- Carries R134a through a finned coil and back, and gives its heat or cold to the fins.
- Datum: outer face of the first fin, at the coil's closed end.
- Fins: a stack 350 mm long with 8.2 mm collared holes. A 1 mm end plate at each end has the same holes, with collars 1.5 mm high on its outside.
- The two holes that one piece joins are always 25 mm apart. It must slide through 175 fins and then sit tight in all of them.
- Open end: 8.0 mm tubes or fittings are brazed to 37 ends a unit, and a 10 x 0.6 mm tube to one. They stop 355 mm from the datum.
- Closed end: the case is 31 mm from the datum.
- Pressure: up to 26 bar in use, 40 bar at proof.
- Surroundings: -40 to 55 °C, wet.
- 19 in each unit, 76,000 a year.

Two straight tubes would need a brazed bend at both ends of the coil. Bending one long tube into a U removes two joints a piece, or 38 in each unit, and the closed end never sees a torch.

Copper bends, widens and brazes easily. The tube starts at 8 x 0.3 mm and slides into the 8.2 mm holes. A mandrel then widens it to 8.3 mm, so that it grips fins and end plates. Outside the bend the wall thins to about 0.23 mm and at proof carries 4 x 7.7 / (2 x 0.23) = 67 MPa, against 220 MPa for annealed copper.

The bend has a 12.5 mm centreline radius, set by the 25 mm between holes. It stands 21.5 mm out from the fins, about 9 mm short of the case.

The open ends are belled to 8.1 mm inside and 8 mm deep. An 8 mm tube drops in with 0.05 mm a side, and the 10 mm tube fits over.

The part in FreeCAD (millimetres):

```python
"""Hairpin."""

import FreeCAD as App
import Part
from FreeCAD import Vector

T_CLINCH = 1
TUBE = 8
TUBE_WALL = 0.3
TUBE_PITCH = 25
EXPANDED = 8.3
CHEEK_COLLAR = 1.5
PACK, PACKS = 50, 7
COIL_LENGTH = PACK * PACKS
HAIRPIN_OUT, BELL_START, BELL, BELL_TAPER, BRAZE_GAP = 5, 5, 8, 2, 0.1
BELL_D = TUBE + BRAZE_GAP + 2 * TUBE_WALL


def u_bend(radius):
    """A solid half turn from one leg to the other, below the legs."""
    circle = Part.makeCircle(radius, Vector(0, 0, -HAIRPIN_OUT), Vector(0, 0, -1))
    disc = Part.Face(Part.Wire(circle))
    return disc.revolve(Vector(TUBE_PITCH / 2, 0, -HAIRPIN_OUT), Vector(0, -1, 0), 180)


root, seat, mouth, thinned = -T_CLINCH - CHEEK_COLLAR - BELL_TAPER, COIL_LENGTH + BELL_START, BELL_D / 2, TUBE_WALL * TUBE / EXPANDED
rows = [
    (-HAIRPIN_OUT, TUBE / 2, TUBE_WALL),
    (root, TUBE / 2, TUBE_WALL),
    (root + BELL_TAPER, EXPANDED / 2, thinned),
    (seat - BELL_TAPER, EXPANDED / 2, thinned),
    (seat, mouth, TUBE_WALL),
    (seat + BELL, mouth, TUBE_WALL),
]
points = [Vector(r, 0, z) for z, r, _ in rows] + [Vector(r - wall, 0, z) for z, r, wall in reversed(rows)]
profile = Part.Face(Part.makePolygon(points + points[:1]))
leg = profile.revolve(Vector(0, 0, 0), Vector(0, 0, 1), 360)

bend = u_bend(TUBE / 2).cut(u_bend(TUBE / 2 - TUBE_WALL))
hairpin = bend.multiFuse([leg, leg.translated(Vector(TUBE_PITCH, 0, 0))]).removeSplitter()

result = hairpin
Part.show(result)
```
